Off its track, a pallet shows two strong magnets that snatch at tools and fingers. We need a guard body that covers them and carries a steel keeper, 80 x 80 x 3 mm, with its inner face 13 mm from the guard's contact face.

The magnets are each 25 x 75 mm, 26 mm apart, flush with each other; take the centre of their common face as datum. Nothing obstructs the guard within 65 mm above or below, and it goes on and comes off sideways by hand. The keeper holds it on with about 70 N. It will be dropped on benches, and should add little to the parcel's weight. Non-magnetic, please. 1,000 a year.

The guard must space the keeper off, survive drops and stay light. Polycarbonate does this: it is tough, and the magnets ignore it.

The magnets cover 76 x 75 mm. At 96 x 92 mm the plate overhangs them by 10 mm at the sides and 8.5 mm above and below, which also keeps fingers from the edges. It is 15 mm thick, with a 2 mm recess for the keeper, so the steel lies the required 13 mm off and stands 1 mm proud.

Under the keeper the plate is hollowed to a 2.5 mm floor. The keeper rests on a ledge 2.8 mm wide all round, and the walls outside carry its pull down to the floor near the magnets' edges. The recess leaves it 0.3 mm of play, so elastic acrylic transfer tape on the ledge must hold it in when the guard is off the magnets. The tape lies in four strips, whose gaps vent the hollow.

A 1.5 mm chamfer round the contact face lets the plate ride up on the magnets as it slides on. It is milled from sheet and turned over for the chamfer, which needs no mould.

The model, in FreeCAD:

```python
"""Shielding plate. It keeps the keeper, and all other steel, away from the magnets; its chamfer rides up on them."""

import FreeCAD as App
import Part
from FreeCAD import Vector

POCKET_R = 6.5
SHIELD_W = 96
SHIELD_H = 92
SHIELD_T = 15
SHIELD_R = 8
SHIELD_EDGE = 1.5
KEEPER_W = 80
KEEPER_H = 80
KEEPER_R = 6
KEEPER_PLAY = 0.3
KEEPER_SEAT, KEEPER_LEDGE, SHIELD_FLOOR = 2, 2.5, 2.5  # the plate is hollow under the keeper to save weight


def centred(width, height, r, z, thickness):
    """A block centred on the z axis, from z up, its upright edges rounded to r."""
    block = Part.makeBox(width, height, thickness, Vector(-width / 2, -height / 2, z))
    return block.makeFillet(r, [e for e in block.Edges if e.BoundBox.ZLength > thickness / 2])


plate = centred(SHIELD_W, SHIELD_H, SHIELD_R, 0, SHIELD_T)
plate = plate.makeChamfer(SHIELD_EDGE, [e for e in plate.Edges if e.CenterOfMass.z < 0.001])

keeper_room = centred(
    KEEPER_W + 2 * KEEPER_PLAY,
    KEEPER_H + 2 * KEEPER_PLAY,
    KEEPER_R + KEEPER_PLAY,
    SHIELD_T - KEEPER_SEAT,
    KEEPER_SEAT,
)
shield_hollow = centred(
    KEEPER_W - 2 * KEEPER_LEDGE,
    KEEPER_H - 2 * KEEPER_LEDGE,
    POCKET_R,
    SHIELD_FLOOR,
    SHIELD_T,
)
plate = plate.cut(keeper_room).cut(shield_hollow)

result = plate.removeSplitter()
Part.show(result)
```
